Between the jaws of a small gripper is an opening where a greased wedge moves. Close it so that a 1 mm wire can't get in.

Take the seat's centre as datum, z outward. The seat is 22.8 along the jaw travel and 28.2 across, sunk 0.6 into an aluminium body. A channel 10.2 wide runs through it along the travel. M2 threads are on 14 x 19.6, the longer pitch across.

Behind it the jaws slide at z −0.3 and the wedge comes to z −0.6. Fingers sweep over it at z 1.6, so nothing may reach that height. It carries no working load. Dry hall, some dust, 1,500 a year.

With no load to carry, the cover only has to stay flat, thin and free of rust. I cut it by laser from 1 mm stainless 304, which needs no coating, and drill and countersink it in a jig.

It is 22 x 26 mm with corners of R1.5, which leaves 0.4 mm at each end of the seat. It overlaps the channel by 7.9 mm on each side, so the widest way in is the 0.3 mm between its back and the jaws, too narrow for a 1 mm wire.

The four holes are 2.4 mm, countersunk to 3.8 mm for M2 screws whose rims stand 0.3 mm proud. The heads end at z 1.3, 0.3 mm below the fingers. A thicker sheet of 1.5 mm would lift them to 1.8 and into the fingers' way.

The model, in build123d:

```python
"""Cover plate."""

from build123d import *

M2_CLEAR = 2.4
EDGE = 0.15
PLATE_L = 22
PLATE_W = 26
PLATE_T = 1
PLATE_R = 1.5
PLATE_SCREW_X, PLATE_SCREW_Y = 14, 19.6
PLATE_SCREW_HEAD = 3.8


def four(length, width):
    """Corners of a centred rectangular pattern, counter-clockwise."""
    return [(sx * length / 2, sy * width / 2) for sx, sy in ((-1, -1), (1, -1), (1, 1), (-1, 1))]


PLATE_HOLES = four(PLATE_SCREW_X, PLATE_SCREW_Y)
HANGING = (Align.CENTER, Align.CENTER, Align.MAX)


def above(z, points):
    """Places for holes that enter from above at height z."""
    return [Location((x, y, z)) for x, y in points]


def holes(places, d, depth, mouth=EDGE):
    """Holes with a chamfered mouth."""
    with Locations(*places):
        Cylinder(d / 2, depth, align=HANGING, mode=Mode.SUBTRACT)
        if mouth:
            Cone(d / 2, d / 2 + mouth, mouth, align=HANGING, mode=Mode.SUBTRACT)


# The countersunk side is up
with BuildPart() as plate:
    with BuildSketch():
        RectangleRounded(PLATE_L, PLATE_W, PLATE_R)
    extrude(amount=PLATE_T)
    holes(above(PLATE_T, PLATE_HOLES), M2_CLEAR, PLATE_T, (PLATE_SCREW_HEAD - M2_CLEAR) / 2)

result = plate.part
```
